An adult changes a toy robot's three AAA cells (at most 10.5 × 44.5 mm, pip at least 0.8) in a tray that slides up into the toy. In mm, x runs rearward from the wheel axis, z up from the floor. The tray's room spans x 20.2 to 33.4, y ±17.6 and z 10 to 62.2, less a 2.8 chamfer at its front right beyond y 15.8, from z 26.8 up. The cells stand 11 apart, in series. Two links, 21.5 × 10 × 0.4 over their barbs, and two terminals, 10.5 × 10 × 0.4, join them; all have dimples 0.7 high. Three springs of 0.4 wire, 7 long when free, work at 3.6 behind a cell of 44.3. The terminals' legs, 6 × 0.4, run along the front at y ±11.2, where sprung contacts at y ±11 touch them at z 54; the long leg's end must be shielded from the first cell. Reversed cells must not connect, nor a coin bridge the legs. Output: 200,000 a year.

The tray is an open ABS box, 12.1 × 34.8 × 52 mm with a floor of 1.3 mm and sides of about 1 mm, loaded from the rear. It leaves 48.6 mm between the contact plates for cell, spring and dimple. The longest cell thus presses its spring to 3.4 mm, which allows seven coils at most: with unground ends, eight are solid at 3.6 mm. Low ribs mark the cells' places, but let their jackets touch.

Posts at both ends form slots that the plates' barbs bite into, so no screws or rivets are needed. The posts stand 1.1 mm proud of the plates. A correct cell's pip of 0.8 mm and the 0.7 mm dimple bridge that with 0.4 mm to spare, but a reversed cell's flat end is held off while it lies on a post. Each cell therefore has a post on both sides of its dimple. The right cell's outer post overlaps it by 0.7 mm, yet its rib lets it move 0.8 mm toward the middle, so with that post alone it could slip off when reversed and connect; the middle cell would have little more to spare. So two posts, 3 mm wide and just as high, stand over the links: at y 5.5 in the lower end and at y -5.5 in the upper. Level with a cell's axis, at most 8.5 mm is open between its two posts, so a cell of 10.3 mm that slips off one still lies on the other by 1.8 mm. The links slide in behind these posts, and back them when a cell presses. The upper one joins the wall of the long leg's pocket, which is 1.4 mm thick there, as a gap of only 0.25 mm would otherwise be left between them.

Outside, rails 0.9 mm high flank both legs, which therefore lie 0.5 mm deep, out of a coin's reach. The long leg ends in a blind pocket with walls of at least 0.9 mm, which shield it from the first cell's spring and link. A 1.9 mm chamfer on one corner lets the tray in one way only. The terminals enter through openings in the floor, and all inner shapes draw toward the open side.

The model, in build123d:

```python
"""Cartridge."""

from build123d import *

DRAFT = 0.7
SEATED = 0.1
CELL_PITCH = 11
CARTRIDGE_X, CARTRIDGE_Z, CARTRIDGE_SIZE, CARTRIDGE_WALL, KEY_CHAMFER = 21.2, 10, (12.1, 34.8, 52), 1.3, 1.9
CONTACT_T = 0.4
CONTACT_H = 10
CONTACT_LEG_W = 6
DIVIDER = 1.2
PIP_H = 0.7
LIP_H = 1.1
RAIL_H, RAIL_W, RAILS = 0.9, 1.1, (7.1, 14.9)  # each terminal lies 0.5 deep between two rails, where no coin or pin can bridge them
TUCK_Z, TUCK, TUCK_WALL = 59, 2.8, 0.9  # the long terminal's end is barbed in a blind pocket, whose walls keep it from the first cell's spring and link
COIL_FREE = 7
CELL_ROOM = (CARTRIDGE_Z + CARTRIDGE_WALL + CONTACT_T, CARTRIDGE_Z + CARTRIDGE_SIZE[2] - CARTRIDGE_WALL - CONTACT_T)
CONTACT_EDGE = CARTRIDGE_SIZE[1] / 2 - 1.1


def slab(x0, x1, y0, y1, z0, z1):
    return Solid.make_box(x1 - x0, y1 - y0, z1 - z0, Plane((x0, y0, z0)))


def facing(start, end):
    """A plane at start that faces end; its width runs along y if it faces along x, and else along x."""
    way = Vector(end) - Vector(start)
    return Plane(start, (0, 1, 0) if abs(way.X) > 1e-6 else (1, 0, 0), way), way.length


def bar(start, end, width, height, r=0, draft=DRAFT):
    """A rib, pad or pocket of that section at start, which narrows toward end by its draft."""
    plane, length = facing(start, end)
    with BuildPart() as rib:
        with BuildSketch(plane):
            if 2 * r >= min(width, height):
                SlotOverall(max(width, height), min(width, height), rotation=90 * (height > width))
            elif r:
                RectangleRounded(width, height, r)
            else:
                Rectangle(width, height)
        extrude(amount=length, taper=draft)
    return rib.part.solid()


def both(*shapes):
    return [copy for shape in shapes for copy in (shape, shape.mirror(Plane.XZ))]


def key_wedge(grown=0):
    """The corner that the cartridge lacks and the bay fills, so that it goes in one way only."""
    x, y, size = CARTRIDGE_X - 1, CARTRIDGE_SIZE[1] / 2 + 1, KEY_CHAMFER + 2 + grown
    wedge = Solid.extrude(Face(Wire.make_polygon([(x, y, 0), (x + size, y, 0), (x, y - size, 0)])), (0, 0, 80))
    return wedge & slab(0, 40, y - 1 - KEY_CHAMFER - grown, y, 0, 80)


def contact_seats():
    """Height and ends of the links and terminals: the lower terminal, lower link, upper link and upper terminal."""
    low, high, split_y = CELL_ROOM[0] - CONTACT_T, CELL_ROOM[1], CELL_PITCH / 2
    return [(low, -CONTACT_EDGE, -split_y - DIVIDER / 2), (low, DIVIDER / 2 - split_y, CONTACT_EDGE), (high, -CONTACT_EDGE, split_y - DIVIDER / 2), (high, split_y + DIVIDER / 2, CONTACT_EDGE)]


def tuck_pocket(grown=0):
    """The pocket for the long terminal's end, open only at the cartridge's front."""
    y, half = sum(contact_seats()[0][1:]) / 2, (CONTACT_LEG_W + SEATED) / 2 + grown
    return slab(CARTRIDGE_X, CARTRIDGE_X + TUCK + 2 * SEATED + grown, y - half, y + half, TUCK_Z - 2 * CONTACT_T - grown, TUCK_Z + CONTACT_T + grown)


depth, width, height = CARTRIDGE_SIZE
rim, floor, middle = CARTRIDGE_X + depth, CARTRIDGE_X + CARTRIDGE_WALL, CARTRIDGE_Z + height / 2
with BuildPart() as tray:
    add(bar((rim, 0, middle), (CARTRIDGE_X, 0, middle), width + 0.1, height + 0.1, 1, 0.55))
    add(bar((rim, 0, middle), (floor, 0, middle), 2 * CONTACT_EDGE + 0.2, CELL_ROOM[1] - CELL_ROOM[0] + 2 * CONTACT_T + 0.2, 0, 0.55), mode=Mode.SUBTRACT)
    add(key_wedge(1.6) & slab(floor - 0.5, rim, 0, CONTACT_EDGE + 0.5, CELL_ROOM[0] + 1, CELL_ROOM[1] - 1))
    add(both(bar((floor, CELL_PITCH / 2, middle), (floor + 2.2, CELL_PITCH / 2, middle), 1.4, height - 12, 0, 3)))
    # Posts and lips that make a slot for each edge of a contact, and hold a reversed cell off on both sides of its dimple
    for z, way, y in [(CELL_ROOM[0], 1, -CELL_PITCH / 2), (CELL_ROOM[1], -1, CELL_PITCH / 2)]:
        for at, wide in [(y, DIVIDER + 1.8), (-y, DIVIDER + 1.8), (-CONTACT_EDGE, 1.8), (CONTACT_EDGE, 1.8)]:  # the one at -y stands over the link
            add(bar((floor, at, z), (floor + CONTACT_H, at, z), wide, 2 * LIP_H, 0, 0.55))
    # Rails beside the terminals' legs
    add(both(*(bar((CARTRIDGE_X, y, middle), (CARTRIDGE_X - RAIL_H, y, middle), RAIL_W, height - 0.4, 0, 3) for y in RAILS)))
    for k, (z, y0, y1) in enumerate(contact_seats()):
        slot = bar((floor, 0, z + CONTACT_T / 2), (rim, 0, z + CONTACT_T / 2), width, CONTACT_T, 0, -0.55)
        add(slot & slab(floor, rim, y0, y1, 0, 80), mode=Mode.SUBTRACT)
        if k in (0, 3):  # the terminals come in through the floor, the upper one with its spring on
            y, way_in = CELL_PITCH * (1 if k else -1), (RAILS[1] - RAILS[0] - RAIL_W) / 2
            add(slab(CARTRIDGE_X - RAIL_H, floor, y0, y1, z, z + CONTACT_T), mode=Mode.SUBTRACT)
            add(slab(CARTRIDGE_X, floor, y - way_in, y + way_in, *((z, z + CONTACT_T + PIP_H + 0.5) if k == 0 else (z - COIL_FREE - 0.2, z + CONTACT_T))), mode=Mode.SUBTRACT)
    add(key_wedge() & slab(0, 40, 0, 30, CELL_ROOM[0] + 2, 80), mode=Mode.SUBTRACT)
    # The boss and pocket for the long terminal's end; the boss runs on into the post beside it
    boss = tuck_pocket(TUCK_WALL).bounding_box()
    add(slab(floor, boss.max.X, -CONTACT_EDGE - 0.5, boss.max.Y + 0.5, boss.min.Z, boss.max.Z))
    add(tuck_pocket(), mode=Mode.SUBTRACT)

result = tray.part
```
